Lower half of the casing round a snake robot's joint servo and battery.

Datum: joint axis Z, X rearward, split at z 0.
- Servo case: x −13.75 to 44.75, 33.5 wide, to z −22; M2.5 at x −10.5 and 41.5, y ±13.5; plugs at x 37.6 and 42.2; a 26 mm idler turns here.
- Fork: 54 mm thrust washer at z −27, 29 mm hub inside it, web at radius 29.
- Upper half, x/y: M3 at 41/−22.3, 74.5/−22.3, 65/22.3; 4.4 mm peg holes at 62/−22.3, 74/22.3.
- Battery: 30×30 at x 62.7, from z −21.6, on 3 mm foam that also lines both its y sides.
- Next link's spigot: 36×11.5, shoulder x 92, 7 mm key to z −22, M3 inserts at 45°, x 86.
- Board: y 30, on x/z 49/−19 (screw) and 75/−19.
- Guard: 54.2 mm opening, 53.4 mm round hole in its rear wall (x 89.4 to 91), 10×3 tenon at x 64.5, z −13.8, to y −23.

Load 14 N m; dry sand; 33 a year.

The shape is mostly pockets, and 33 a year won't pay for a mould, so I sinter it in PA12. The open side faces up and lets the powder out. The thrust face and journal are then milled, and the spigot's screw holes drilled.

The nose is a 27 mm radius, 2 mm clear of the fork's web. The idler runs in a 26.05 mm bore, which takes the joint's cross load. The servo's screws seat at z −24.3, so their 2.5 mm heads stay below the washer.

Side walls are 2.4 mm round the servo. From x 57.7 back they stay solid and lead the 14 N m past the battery's 32 × 36 mm pocket. Slots 5.2 mm wide core the solid parts under the inserts.

The socket is 36.3 mm wide and 12.1 deep, so the spigot stops only on its shoulder. Two 4 mm pegs place the upper half. Slots in the sides let air reach the servo, and an opening in the floor passes its two plugs.

CAD program (CadQuery, mm):

```python
"""Idler housing."""

import math
import cadquery as cq

SCREWS = {2: (3.8, 1.5, 2.3, 4.3), 2.5: (4.5, 2, 2.8, 5), 3: (5.5, 2.5, 3.4, 6)}
SUNK_HEAD, SUNK_BORE = 6.72, 7  # ISO 10642 M3
INSERT_D = 4
INSERT_HOLE = 8
PILOT_D = 2.3
PILOT_L = 9
LEAD_IN = 0.5
SERVO_L, SERVO_W, SERVO_H, SERVO_NOSE = 58.5, 33.5, 44, 13.75
SERVO_MID = SERVO_L / 2 - SERVO_NOSE
SERVO_HOLES = [(SERVO_MID + a * 26, b * 13.5) for a in (-1, 1) for b in (-1, 1)]
SERVO_SCREW_GRIP = 2.3  # sinks the heads below the thrust washer
SERVO_SOCKET_XS, SERVO_SOCKET = (42.2, 37.6), (4, 12.2, 6)  # its two JST-EH sockets, in the idler face
HORN_D = 26
PACK_L = 60
POCKET_W = 32
POCKET_T = 36
PACK_X, POCKET_FLOOR = 62.7, -24.6
CUSHION_W = 10
HOUSING_R, HOUSING_WALL, HOUSING_END = 27, 2.4, 88.7
COLLAR_D, SOCKET_END = 53, 92
SPIGOT_D = 36
SPIGOT_L = 11.5
SPIGOT_PLAY = 0.3
SOCKET_DEPTH = SPIGOT_L + 0.6  # only the shoulder stops the spigot
SOCKET_SEAT_R, SOCKET_SCREW_DEPTH, SOCKET_HOLE = 24, 6, 3.6
SOCKET_DRAW = 0.1  # the countersinks lie so much deeper in than the inserts, so that the screws' cones draw the shoulders together
KEY_W = 7
KEY_L = 6
KEY_R = 22
KEY_PLAY = 0.3
JOURNAL_D = HORN_D + 0.05  # horn and idler run greased in the housing's bores
HOUSING_SCREWS = [(41, -22.3), (74.5, -22.3), (65, 22.3)]
HOUSING_PEGS = [(62, -22.3), (74, 22.3)]
HOUSING_RIB_X, HOUSING_BOSS = 4, 9
HOUSING_CORES, CORE_W, CORE_FLOOR = [(41, -22.3, 0.5), (74.5, -22.3, 0.5), (69, 22.3, 13)], 5.2, 10.5  # in the idler half, under the inserts: x, y, length between centres
ROOF_T, ROOF_RELIEF = 2.6, (12, 36)  # the wall under the servo, and its stretch between the thrust face and the rear screws
PEG_D = 4
PEG_L = 2.2
HOUSING_VENTS, HOUSING_VENT = [*[(x, -1) for x in range(9, 35, 5)], (42, 1)], (3, 18)  # x and side; width and height
FOOT_D = 29
BOARD_X, BOARD_LIFT = 63, 3
BOARD_POST_D = 7
BOARD_HOLES = [(19, 12), (-19, -14)]
BOARD_RESTS = [(19, -14), (-19, 12)]
RIB_Z = 13.8
RIB_T = 3
TENON_X, TENON_L, TENON_H, TENON_PLAY = 64.5, 10, 4, 0.15
BARREL_R = 52

inner, floor, pocket = HOUSING_R - HOUSING_WALL, SERVO_H / 2, POCKET_W / 2
seat, journal, recess = floor + SERVO_SCREW_GRIP, JOURNAL_D / 2, FOOT_D / 2 + 0.3

housing = (
    cq.Workplane("XY")
    .moveTo(0, HOUSING_R)
    .threePointArc((-HOUSING_R, 0), (0, -HOUSING_R))
    .lineTo(HOUSING_END, -HOUSING_R)
    .lineTo(HOUSING_END, HOUSING_R)
    .close()
    .extrude(-HOUSING_R)
    .faces("<Z")
    .edges("not >X")
    .chamfer(LEAD_IN)
)
collar = (
    cq.Workplane("YZ", origin=(HOUSING_END, 0, 0))
    .moveTo(-COLLAR_D / 2, 0)
    .threePointArc((0, -COLLAR_D / 2), (COLLAR_D / 2, 0))
    .close()
    .extrude(SOCKET_END - HOUSING_END)
)
housing = housing.union(collar)

# The corners are flat where the socket's screws sit
square = cq.Workplane("YZ", origin=(HOUSING_END, 0, 0)).rect(2 * HOUSING_R, 2 * HOUSING_R).extrude(-SUNK_BORE)
housing = housing.cut(square.cut(square.rotate((0, 0, 0), (1, 0, 0), 45)))

# The room inside. From the pegs back, both side walls are solid, and lead the socket's load past the pack
room_l = PACK_X - CUSHION_W / 2
room = (
    cq.Workplane("XY")
    .circle(inner)
    .extrude(-floor)
    .moveTo(room_l / 2, 0)
    .rect(room_l, 2 * inner)
    .extrude(-floor)
    .pushPoints([(HOUSING_RIB_X, 0), (PACK_X - pocket - HOUSING_WALL / 2, 0)])
    .rect(HOUSING_WALL, 2 * HOUSING_R)
    .cutBlind(-floor)
    .moveTo(*HOUSING_SCREWS[0])
    .rect(HOUSING_BOSS, HOUSING_BOSS)
    .cutBlind(-floor)
)
servo = cq.Workplane("XY").moveTo(SERVO_MID, 0).rect(SERVO_L + 0.4, SERVO_W + 0.4).extrude(-floor)
housing = housing.cut(room.union(servo))

# The servo lies on the wall only under the thrust face and at its screws
relief_t = HOUSING_R - ROOF_T - floor
relief = (
    cq.Workplane("XY", origin=(0, 0, -floor))
    .moveTo(sum(ROOF_RELIEF) / 2, 0)
    .rect(ROOF_RELIEF[1] - ROOF_RELIEF[0], 2 * inner)
    .extrude(-relief_t)
    .cut(cq.Workplane("XY", origin=(0, 0, -floor)).circle(inner).extrude(-relief_t))
)
housing = housing.cut(relief)

pack = (
    cq.Workplane("XY", origin=(PACK_X, 0, POCKET_FLOOR))
    .rect(POCKET_W, POCKET_T)
    .extrude(PACK_L)
    .edges("|Z")
    .fillet(3)
)
housing = housing.cut(pack)

# The journal takes the joint's cross loads from horn and idler, and centres the servo
outline = [(0, floor), (journal + 0.3, floor), (journal, floor + 0.3), (journal, seat), (recess, seat), (recess, HOUSING_R - LEAD_IN),
           (recess + LEAD_IN, HOUSING_R), (0, HOUSING_R)]
housing = housing.cut(
    cq.Workplane("XZ").polyline([(r, -z) for r, z in outline]).close().revolve(360, (0, 0, 0), (0, 1, 0))
)

# A clearance hole under each seat and a counterbore over it
seats = cq.Workplane("XY", origin=(0, 0, -seat)).pushPoints(SERVO_HOLES)
housing = housing.cut(seats.circle(SCREWS[2.5][2] / 2).extrude(SERVO_SCREW_GRIP + 1, combine=False))
housing = housing.cut(seats.circle(SCREWS[2.5][3] / 2).extrude(-(HOUSING_R - floor), combine=False))
for x, y in SERVO_HOLES[:2]:
    housing = housing.cut(
        cq.Workplane("XY", origin=(0, 0, -seat))
        .rect(math.hypot(x, y), SCREWS[2.5][3] - 1, centered=(False, True))
        .extrude(-HOUSING_R)
        .rotate((0, 0, 0), (0, 0, 1), math.degrees(math.atan2(y, x)))
    )

# The female half of the module connector, with its keys' slots and its screws' countersinks
r, rim, hole, flank = (SPIGOT_D + SPIGOT_PLAY) / 2, SUNK_BORE / 2, SOCKET_HOLE / 2, KEY_W / 2 + KEY_PLAY
housing = housing.cut(
    cq.Workplane("XY", origin=(SOCKET_END, 0, 0))
    .polyline([(0, 0), (0, r + LEAD_IN), (-LEAD_IN, r), (-SOCKET_DEPTH, r), (-SOCKET_DEPTH, 0)])
    .close()
    .revolve(360, (0, 0, 0), (1, 0, 0))
)
key_inner = SPIGOT_D / 2 - 1
key = [(0, flank + LEAD_IN), (-LEAD_IN, flank), (-KEY_L - 2 * KEY_PLAY, flank)]
housing = housing.cut(
    cq.Workplane("XY", origin=(SOCKET_END, 0, -key_inner))
    .polyline(key + [(x, -y) for x, y in reversed(key)])
    .close()
    .extrude(-(KEY_R + KEY_PLAY - key_inner))
)
rim_r = SOCKET_SEAT_R + (SUNK_BORE - SUNK_HEAD - SOCKET_DRAW) / 2
outline = [(0, -INSERT_HOLE), (hole, -INSERT_HOLE), (hole, hole - rim), (rim, 0), (rim, BARREL_R), (0, BARREL_R)]
countersink = (
    cq.Workplane("XZ", origin=(SOCKET_END - SOCKET_SCREW_DEPTH - SOCKET_DRAW, 0, 0))
    .polyline([(x, -rim_r - z) for x, z in outline])
    .close()
    .revolve(360, (0, 0, 0), (0, 1, 0))
)
for angle in (45, -45):
    housing = housing.cut(countersink.rotate((0, 0, 0), (1, 0, 0), angle))

# Screw bosses and rests under a regulator board
board = cq.Workplane("XZ", origin=(BOARD_X, HOUSING_R + BOARD_LIFT, 0))
holes = [(y, x) for x, y in BOARD_HOLES if x < 0]
rests = [(y, x) for x, y in BOARD_RESTS if x < 0]
housing = (
    housing
    .union(board.pushPoints(rests).circle(BOARD_POST_D / 2).extrude(BOARD_LIFT + 1))
    .union(board.pushPoints(holes).circle(BOARD_POST_D / 2).extrude(PILOT_L))
    .cut(board.pushPoints(holes).circle(PILOT_D / 2).extrude(PILOT_L))
)

# Vents bare the servo's case to the air
for x, s in HOUSING_VENTS:
    housing = housing.cut(
        cq.Workplane("XZ", origin=(0, s * HOUSING_R, 0))
        .moveTo(x, -(floor + 1) / 2)
        .slot2D(HOUSING_VENT[1], HOUSING_VENT[0], 90)
        .extrude(s * HOUSING_WALL)
    )

# A mortise for the guard's tenon
housing = housing.cut(
    cq.Workplane("XY", origin=(TENON_X, -HOUSING_R, -RIB_Z))
    .box(TENON_L + 2 * TENON_PLAY, 2 * (TENON_H + LEAD_IN), RIB_T + 2 * LEAD_IN)
)

housing = housing.cut(cq.Workplane("XY").pushPoints(HOUSING_SCREWS).circle(INSERT_D / 2).extrude(-INSERT_HOLE))
for x, y in HOUSING_PEGS:
    peg = cq.Workplane("XY", origin=(x, y, 0)).circle(PEG_D / 2).extrude(PEG_L).faces(">Z").edges().chamfer(LEAD_IN)
    housing = housing.union(peg)
for x, y, length in HOUSING_CORES:
    housing = housing.cut(
        cq.Workplane("XY", origin=(x, y, -CORE_FLOOR)).slot2D(length + CORE_W, CORE_W).extrude(-HOUSING_R)
    )

# The servo's plugs go in through the floor
for x in SERVO_SOCKET_XS:
    housing = housing.cut(
        cq.Workplane("XY", origin=(x, 0, -HOUSING_R))
        .rect(SERVO_SOCKET[0] + 1, SERVO_SOCKET[1] + 3)
        .extrude(HOUSING_R - SERVO_H / 2)
    )

result = housing
```
